The knee motor of a rehabilitation exoskeleton needs a cover over its wire opening that also holds three cable sockets. It stands on a flat side of the drive, 51 mm wide along the joint's axis, and is held by two M3 screws 29 mm either side of its middle. The side's outer edge is rounded by 3 mm, and the screw line runs 24.5 mm from its inner edge. The opening is 16 × 24 mm, centred 7.5 mm outward from the screw line. Two M12 sockets with M16 × 1.5 threads, 7 mm long, face the same way along the screw line; their nuts are 19 mm across flats and 3 mm thick. One M8 socket faces away from the housing. A 1.5 mm foam gasket has to keep out disinfectant from wiping. Plan for 200 a year, with no money for tooling.

At 200 a year without tooling, a hollow shape with openings on three sides suits printing in nylon powder. Without its ears, the hood is 50 × 48 mm and 27.5 mm high. On the 51 mm side it starts 0.5 mm from the inner edge and ends 0.5 mm past the flat, where the rounding has dropped only 0.04 mm, so the gasket still seals there.

The M12 sockets sit side by side, 24 mm apart. With 2 mm side walls the inside is 44 mm wide, so each 19 mm nut has 0.5 mm beside it and can't turn. These two sockets are then tightened from outside, with no spanner on their nuts. The wall and roof that carry sockets are 3 mm thick.

Two ears take the M3 screws, and only they touch the housing. The rest of the rim stands 1 mm clear, which squeezes the 1.5 mm foam by a third however hard the screws are tightened. The back slopes, and the outer edges are rounded for wiping.

The model, in build123d:

```python
"""Knee hood. The origin lies on the housing, midway between the screws; y points away from the housing, z runs along the joint's axis, and the M12 sockets face +x."""

from build123d import *

CLEARANCE = {3: 3.4, 4: 4.5, 5: 5.5, 6: 6.6, 8: 9, 10: 11}  # ISO 273 medium
HOOD_L, HOOD_W, HOOD_H, HOOD_WALL, HOOD_SCREW = 50, 48, 27.5, 2, 29
GASKET_GAP = 1
PORT_Y = 13
PORT_Z = 12
PORT_WALL = 3
BRAKE_PORT_X = -6
HOOD_ROOF = 3
PORT_MOUNTS = {12: (16, 1.5, 18), 8: (8, 1, 10)}  # by size of plug: mounting thread, its pitch, hexagon


def at_x(x, way=1):
    """A face that looks along x; its coordinates are (way * y, z)."""
    return Plane((x, 0, 0), (0, way, 0), (way, 0, 0))


def at_y(y, way=-1):
    """A face that looks along y; its coordinates are (-way * x, z)."""
    return Plane((0, y, 0), (-way, 0, 0), (0, way, 0))


CENTRE = [(0, 0)]
DOWN = (Align.CENTER, Align.CENTER, Align.MAX)


def holes(face, points, d, depth, mouth=0):
    """Holes from a face into the piece being built; mouth is the width of a 45 degree lead-in or countersink."""
    with Locations(face), Locations(*points):
        Cylinder(d / 2, depth, align=DOWN, mode=Mode.SUBTRACT)
        if mouth:
            Cone(d / 2, d / 2 + mouth, mouth, align=DOWN, mode=Mode.SUBTRACT)


def block(x, y, z, mode=Mode.ADD):
    with Locations((sum(x) / 2, sum(y) / 2, sum(z) / 2)):
        Box(abs(x[1] - x[0]), abs(y[1] - y[0]), abs(z[1] - z[0]), mode=mode)


def span(size):
    return -size / 2, size / 2


def outline(plane, points):
    """A closed sketch through (u, v) corners; a third number rounds that corner."""
    if sum(a[0] * b[1] - a[1] * b[0] for a, b in zip(points, points[1:] + points[:1])) < 0:
        points = points[::-1]
    with BuildSketch(plane) as sketch:
        Polygon(*[p[:2] for p in points], align=None)
        for u, v, r in (p for p in points if len(p) == 3):
            fillet(sketch.vertices().sort_by_distance((u, v, 0))[0], r)
    return sketch.sketch


def panel(plane, width, height, r, points=CENTRE):
    with BuildSketch(plane) as sketch:
        with Locations(*points):
            RectangleRounded(width, height, r)
    return sketch.sketch


slope = 7
brake = True

half, w, ceiling = HOOD_L / 2, HOOD_WALL, HOOD_H - HOOD_ROOF
with BuildPart() as part:
    extrude(outline(Plane.XY, [(-half, 0), (half, 0), (half, HOOD_H, 3), (slope - half, HOOD_H, 8), (-half, 11, 5)]), HOOD_W / 2, both=True)
    fillet([e for face in part.faces().filter_by(Axis.Z) for e in face.edges() if e.center().Y > 1], 2)
    extrude(panel(at_y(0, 1), 2 * HOOD_SCREW + 8, 9, 4), 3)
    extrude(outline(Plane.XY, [(w - half, 0), (half - PORT_WALL, 0), (half - PORT_WALL, ceiling), (slope + w - half, ceiling), (w - half, 9)]), HOOD_W / 2 - w, both=True, mode=Mode.SUBTRACT)
    block(span(HOOD_L), (0, GASKET_GAP), span(HOOD_W), Mode.SUBTRACT)  # only the ears bear on the housing
    holes(at_y(3, 1), [(-HOOD_SCREW, 0), (HOOD_SCREW, 0)], CLEARANCE[3], 3)
    holes(at_x(half), [(PORT_Y, -PORT_Z), (PORT_Y, PORT_Z)], PORT_MOUNTS[12][0] + 0.3, PORT_WALL)  # M12 sockets, mounted by M16 x 1.5
    if brake:
        holes(at_y(HOOD_H, 1), [(-BRAKE_PORT_X, 0)], PORT_MOUNTS[8][0] + 0.3, HOOD_ROOF)  # M8 socket

result = part.part
```
